The rear post of a drone launcher stands on this bar, which lies flat on the ground across the launch direction. The post is an aluminium box, 50 mm along the launch line and 40 mm across, leaning 21° from vertical; its axis meets the middle of the bar's top, 40 mm above the ground. Two bought hinges for a folding step sit on the bar's rear face, centred 70 mm to each side of the middle, each with two M4 holes 24 mm apart and 20 mm above the ground. At launch the post pushes backwards with up to 700 N. The bar lives in mud and wet grass, and 120 are needed a year.

The leaning post sets the width: cut level, its foot measures 50 / cos 21° = 53.6 mm. A 60 x 40 mm box tube takes that with about 3 mm on each side for a weld, and its 40 mm height puts the top where the post ends. I use 6063 with a 2.5 mm wall. It welds to the aluminium post and can be anodised afterwards against the wet.

The bar is sawn square at 220 mm, which leaves 28 mm of tube beyond the outer holes. The four 4.5 mm holes go through the rear wall only, at 58 and 82 mm from the middle. The ends are plugged last, so a nut can be brought in to the inner holes, 52 mm from the end.

The part in CadQuery (millimetres):

```python
"""Foot bar. Its origin is the middle of the tube, 20 mm above the ground; x runs to the rear and z up."""

import cadquery as cq

RAIL_WALL = 2.5
FOOT_BAR = (60, 220, 40)
FOOT_PLATE = (220, 200, 3)
FOOT_HINGE_Y = 70
KNUCKLE_R = 3
LEAF_HOLES = (14, 24)
SIDES = (-1, 1)  # left, right

FOOT_SCREWS = [side * FOOT_HINGE_Y + k * LEAF_HOLES[1] / 2 for side in SIDES for k in SIDES]
FOOT_SCREW_Z = FOOT_PLATE[2] + KNUCKLE_R + LEAF_HOLES[0] - FOOT_BAR[2] / 2

bore = cq.Workplane().box(FOOT_BAR[0] - 2 * RAIL_WALL, FOOT_BAR[1], FOOT_BAR[2] - 2 * RAIL_WALL)
screws = (
    cq.Workplane("YZ")
    .pushPoints([(y, FOOT_SCREW_Z) for y in FOOT_SCREWS])
    .circle(4.5 / 2)
    .extrude(FOOT_BAR[0])
)
bar = cq.Workplane().box(*FOOT_BAR).edges("|Y").fillet(1).cut(bore).cut(screws)

result = bar
```
